- Left wing of a 10.9 kg drone that must fly from 14 to 25 m/s; 400 a year.
- Datum: root leading edge, x forward, z up from the chord line; y from the centre plane.
- Root rib: 310 mm chord, ends at y 142, takes a tongue from y 132.
- Through the rib, two 6 mm studs reach y 137, at x -37, z 7 and x -188, z 11. It holds two connectors at x -99 and -136, z 12, which reach y 135, and a 4 mm latch spring at x -27 to -13, z 6, which reaches y 133.
- Tip within y 1300.
- Carbon tubes at x -67, z 10: 14 mm to y 565, then 12 mm to y 1100. At x -209, z 10: 12 mm to y 605.
- A 25 mm rotor boom hangs at y 518 between two 2 mm plates, x -220 to -54, which reach up to z 19.3. A tab on each, x -76 to -58, comes up to the wing's upper face.
- Aileron hinge at x -240, z 6.8, y 690 to 1075, on four hinges with 12 mm wide leaves.
- A 62 x 66 mm wiring bay at x -127, y 452, and an aileron servo near y 730, both reached from below.
- Lift 119 N at 2.5 g; rotors 107 N at peak.

Area comes first. A half span of 1215 mm, with chord 310 mm to y 560 and 286 mm at y 1040, gives 0.72 m² for both wings and the body between them. At a lift coefficient of 1.3 the drone stalls near 13.7 m/s. A section 12% thick is 37 mm deep, enough to bury the 14 mm tube.

The tubes carry the bending, so the body can be moulded bead foam. The mould parts on the chord plane. Tube channels, wire ducts and bays open downward, so that one core forms them and only the hinge slots need a slide. The servo lead's duct, x -130 to -113, is therefore cut down through the underside from y 698 to its end at y 705. Without this notch it would pass over a bar of foam 4 mm wide and 6 mm deep at y 698 to 702, between the cover's recess and the servo frame's, which would trap the core. Tape closes the notch once the lead is in.

Between the tubes the foam is hollowed to 4 mm skins with 6 mm ribs. A shallow recess in the underside, with its flat floor at z 3, takes covers that close the channels once the tubes are in.

The boom's plates enter a pocket 29 mm wide, which fits boom and plates together.

The model, in CadQuery:

```python
"""Wing left."""

import math
import cadquery as cq

CUFF = 1.4
SEAM = 0.6  # depth and half width of the groove across the upper face
FRAME_T = 5.0
SKIN = 4
FOAM_RIB = 6
CHORD, THICKNESS, CAMBER, TRAILING_EDGE = 310, 0.12, 0.04, 3.0  # section
HALF_SPAN = 1215
WING_ROOT_Y = 142
WING_ROWS = [(WING_ROOT_Y, 0, -CHORD), (560, 0, -CHORD), (1040, -18, -304)]
WING_TIP_ROWS = [WING_ROWS[-1], (1085, -22, -303), (1125, -34, -302), (1160, -57, -301), (1187, -92, -300), (1205, -135, -299), (HALF_SPAN, -185, -298)]
MAIN_SPAR, REAR_SPAR = (-67, 10), (-209, 10)
SPAR_D, SLEEVE_D, SPAR_Y, MAIN_SPAR_Y = 12, 14, 5, 100
MAIN_SPAR_L, SLEEVE_L, REAR_SPAR_L = 1000, 560, 600
RIB_FACE_Y = 118
TENON_Y = 132
STUDS = [(-37, 7), (-188, 11)]
STUD_L = 19
SLIDE_SPRING = (-27, 6)
COVER_X, COVER_Z, DUCT_Z, GLUE_LAND = (-274, -12), 3, 18, 5
JUNCTION_AT, JUNCTION_BAY, JUNCTION_ROOF = (-127, 452), (62, 66), 24
PROBE_DUCT, PROBE_DUCT_Y, PROBE_DUCT_W = (-83, 6), (400, 770), 8
WING_RIBS = (205, 278, 350, 608, 697, 763, 850, 935, 1020)  # of foam, between the hollows
FRAME_Z, FRAME_RIM = -4, 8
AILERON_HINGE = (-240, 6.8)
AILERON_Y = (690, 1075)
HINGE_GAP = 1.7
HINGE_LEAF = 13
HINGE_W = 12
HINGE_T = 1.2
END_GAP = 1
SERVO_X = (-21.5, 7)
SERVO_W = 13
SERVO_H = 27
SERVO_EARS = (-26.5, 12)
SERVO_EAR_Z = (-8, -6)
LINK_Y = 745
LINK_SERVO = (90, -6, -4.3)
LINK_FRAME_Z = -10.8
SERVO_BAY_AT, SERVO_BAY = (97.5, -15), (41, 40)
BOOM_Y = 518
BOOM = 25
CHEEK_T = 2
CHEEK_X = (-220, -54)
CHEEK_TOP = 19.3
CHEEK_TAB = (-76, -58)
CHEEK_CORNER = [(CHEEK_X[0], 15), (CHEEK_X[0] + 10, CHEEK_TOP)]  # follows the wing's upper face
AILERON_LINE = (AILERON_HINGE[0], 0, AILERON_HINGE[1])
AILERON_HINGES = (715, 827, 939, 1051)


def both(half):
    return -half, half


def about(middle, size):
    return middle - size / 2, middle + size / 2


def box(x, y, z):
    """The box between two values of each of x, y and z."""
    low, high = zip(*map(sorted, (x, y, z)))
    return cq.Workplane("XY", origin=low).box(*(b - a for a, b in zip(low, high)), centered=False)


def slab(x, y, z, radius):
    """A box with rounded upright edges."""
    return box(x, y, z).edges("|Z").fillet(radius)


def prism(points, z):
    """The upright prism over a plan, between two values of z."""
    return cq.Workplane("XY", origin=(0, 0, z[0])).polyline(points).close().extrude(z[1] - z[0])


def aerofoil(y, nose, tail, swell=0.0, upto=1.0):
    """A four-digit section at y, swollen all round by swell and cut off at the share upto of its chord."""
    chord = nose - tail

    def point(t):
        s = t * t
        half = 5 * THICKNESS * chord * (0.2969 * abs(t) - 0.126 * s - 0.3516 * s**2 + 0.2843 * s**3 - 0.1036 * s**4) + TRAILING_EDGE * s / 2
        line = CAMBER * chord * (1 - ((s - 0.4) / (0.4 if s < 0.4 else 0.6)) ** 2)
        return cq.Vector(nose - chord * s, y, line + math.copysign(half, t))

    spots = [math.sqrt(upto) * k / 12 for k in range(-12, 13)]
    points = [point(t) + (point(t + 1e-4) - point(t - 1e-4)).normalized().cross(cq.Vector(0, -swell, 0)) for t in spots]
    return cq.Wire.assembleEdges([cq.Edge.makeSpline(points, parameters=list(range(25))), cq.Edge.makeLine(points[-1], points[0])])


def root_section(y, swell=0.0, upto=1.0):
    return aerofoil(y, 0, -CHORD, swell, upto)


def loft(sections, ruled=True):
    return cq.Workplane(obj=cq.Solid.makeLoft(list(sections), ruled))


def flying_surface(rows, tip_rows):
    """Straight panels through rows, closed by a rounded tip."""
    panels = loft([aerofoil(*row) for row in rows])
    return panels.union(loft([aerofoil(*row) for row in tip_rows], ruled=False))


def servo_pocket(link):
    """A flat-lying servo's bed and the start of its lead's way."""
    x, y, z = LINK_SERVO
    depth = (-30, z + SERVO_W / 2)
    frame_x, frame_y = SERVO_BAY_AT[0] + SERVO_BAY[0] / 2 + FRAME_RIM, SERVO_BAY_AT[1] - SERVO_BAY[1] / 2 - FRAME_RIM
    return (
        box((x - SERVO_X[1], x - SERVO_X[0]), (y - SERVO_H, y), depth)
        .union(box((x - SERVO_EARS[1] - 0.2, x - SERVO_EARS[0] + 0.2), (y + SERVO_EAR_Z[0] - 0.5, y + SERVO_EAR_Z[1] + 0.5), depth))
        .union(box(about(x, 13), (y, 5), depth))
        .union(box((x - SERVO_X[0], frame_x), (frame_y, y - 15), depth).edges("|Z").edges(">X and <Y").fillet(4))
        .translate(link)
    )


def servo_frame_recess(link):
    (x, y), (length, width) = SERVO_BAY_AT, SERVO_BAY
    top = LINK_FRAME_Z + FRAME_T
    return slab(about(x, length + 2 * FRAME_RIM), about(y, width + 2 * FRAME_RIM), (top - 20, top), 4).translate(link)


AILERON_LINK = (AILERON_HINGE[0], LINK_Y, AILERON_HINGE[1])
BOOM_POCKET_Y = about(BOOM_Y, BOOM + 2 * CHEEK_T)


def inner_cover_plan(inset=0):
    (rear, front), start, end = (COVER_X[0] + inset, COVER_X[1] - inset), WING_ROOT_Y + 3 + inset, BOOM_POCKET_Y[0] - inset
    into_rib = [] if inset else [(CHEEK_X[0], start), (CHEEK_X[0], TENON_Y - 1), (CHEEK_X[1], TENON_Y - 1), (CHEEK_X[1], start)]
    return [(rear, start), *into_rib, (front, start), (front, end), (rear, end)]


def outer_cover_plan(inset=0):
    """Reaches past the main spar's end, and leaves the aileron and the servo's bay out."""
    (rear, front), start, end = (COVER_X[0] + inset, COVER_X[1] - inset), BOOM_POCKET_Y[1] + inset, MAIN_SPAR_Y + MAIN_SPAR_L + 6 - inset
    near, far = about(LINK_Y + SERVO_BAY_AT[1], SERVO_BAY[1] + 2 * FRAME_RIM + 8 + 2 * inset)
    hinges_x, servo_x, aileron_y = CHEEK_X[0] + inset, -106 + inset, AILERON_Y[0] - 8 - inset
    round_servo = [(hinges_x, far), (servo_x, far), (servo_x, near), (hinges_x, near), (hinges_x, aileron_y), (rear, aileron_y)]
    return [(rear, start), (front, start), (front - 24, end), (hinges_x, end), *round_servo]


def wing_bays(skin):
    """The hollows between ribs and spar beds, partly in the wing and partly in its covers."""
    z = (-20, 40)
    bays = prism(inner_cover_plan(GLUE_LAND), z).union(prism(outer_cover_plan(GLUE_LAND), z))
    bays = (
        bays.cut(box(about(MAIN_SPAR[0], SLEEVE_D + 2 * SKIN), (0, HALF_SPAN), z))
        .cut(box(about(REAR_SPAR[0], SPAR_D + 2 * SKIN), (0, SPAR_Y + REAR_SPAR_L), z))
        .cut(box((REAR_SPAR[0] + 40, MAIN_SPAR[0]), (JUNCTION_AT[1] - JUNCTION_BAY[1] / 2 - FRAME_RIM - GLUE_LAND, BOOM_Y), z))
    )
    for y in WING_RIBS:
        bays = bays.cut(box((-CHORD, 0), about(y, FOAM_RIB), z))
    for dz in both(SKIN):
        bays = bays.intersect(skin.translate((0, 0, dz)))
    return bays


def wing_rooms(skin):
    """Spar channels, wire ducts and bays, all open toward the underside."""
    bay_x, bay_y = JUNCTION_AT
    start = TENON_Y - 1
    seat_z = FRAME_Z + FRAME_T
    rooms = prism(inner_cover_plan(), (COVER_Z - 23, COVER_Z)).union(prism(outer_cover_plan(), (COVER_Z - 23, COVER_Z)))
    rooms = rooms.cut(
        slab(about(bay_x, JUNCTION_BAY[0] + 2 * FRAME_RIM), about(bay_y, JUNCTION_BAY[1] + 2 * FRAME_RIM), (seat_z, seat_z + 5), 4)
    )  # seat of the frame
    rooms = rooms.union(wing_bays(skin))
    rooms = rooms.union(
        cq.Workplane("XZ", origin=(0, BOOM_POCKET_Y[1], 0))
        .polyline([(CHEEK_X[0], -20), *CHEEK_CORNER, (CHEEK_X[1], CHEEK_TOP), (CHEEK_X[1], -20)])
        .close()
        .extrude(BOOM + 2 * CHEEK_T)
    )
    for y in both(BOOM / 2 + CHEEK_T - 2):
        rooms = rooms.union(box(CHEEK_TAB, about(BOOM_Y + y, 4), (0, 40)))
    for (x, z), d, end in ((MAIN_SPAR, SLEEVE_D, SPAR_Y + SLEEVE_L), (MAIN_SPAR, SPAR_D, MAIN_SPAR_Y + MAIN_SPAR_L), (REAR_SPAR, SPAR_D, SPAR_Y + REAR_SPAR_L)):
        rooms = rooms.union(
            cq.Workplane("XZ", origin=(x, end + 1, z - 5)).slot2D(10 + d + 0.1, d + 0.1, 90).extrude(end + 1 - start)
        )
    rooms = (
        rooms.union(box((-156, MAIN_SPAR[0]), (start, 180), (0, DUCT_Z + 1)))  # behind the connectors
        .union(box((-146, -92), (180, bay_y), (0, DUCT_Z)))
        .union(slab(about(bay_x, JUNCTION_BAY[0]), about(bay_y, JUNCTION_BAY[1]), (0, JUNCTION_ROOF), 3))
        .union(box(about(bay_x, 52), (bay_y, BOOM_Y), (0, DUCT_Z)))
        .union(box((-130, -113), (BOOM_Y, LINK_Y - 40), (0, 11)))  # servo lead
        .union(box((-130, -113), (LINK_Y - 50, LINK_Y - 40), (-20, 11)))  # opens its end downward; overlaps the cover's recess by 3
        .union(box(about(PROBE_DUCT[0], PROBE_DUCT_W), PROBE_DUCT_Y, (0, PROBE_DUCT[1] + PROBE_DUCT_W / 2)))  # for the airspeed probe's lead in the right wing, which mirrors this one; empty here
    )
    for x, z in STUDS:
        rooms = rooms.union(box(about(x, 9), (start, RIB_FACE_Y + STUD_L + 2), (-20, z + 4.5)))
    return rooms.union(servo_pocket(AILERON_LINK)).union(servo_frame_recess(AILERON_LINK))


def wing_outside(skin):
    y = BOOM_POCKET_Y[0]
    # across the upper face, at the boom
    seam = box((4 - CHORD, 1), about(y, 2 * SEAM), (0, 40)).cut(loft([root_section(y - 1, -SEAM), root_section(y + 1, -SEAM)]))
    return (
        skin.cut(seam)
        .union(loft([root_section(TENON_Y, -CUFF - 0.2, 0.82), root_section(WING_ROOT_Y, -CUFF, 0.82)]))  # tenon in the root rib
        .cut(box((SLIDE_SPRING[0] - 1, 0), (TENON_Y, TENON_Y + 2), both(30)))  # room for the latch spring
        .cut(box((HINGE_GAP, -120), (AILERON_Y[0] - END_GAP, AILERON_Y[1] + END_GAP), both(40)).translate(AILERON_LINE))
    )


def make_wing_left():
    skin = flying_surface(WING_ROWS, WING_TIP_ROWS)
    wing = wing_outside(skin).cut(wing_rooms(skin))
    for y in AILERON_HINGES:
        wing = wing.cut(box((0, HINGE_LEAF + 0.3), about(y, HINGE_W + 0.4), about(0, HINGE_T)).translate(AILERON_LINE))
    return wing


result = make_wing_left()
```
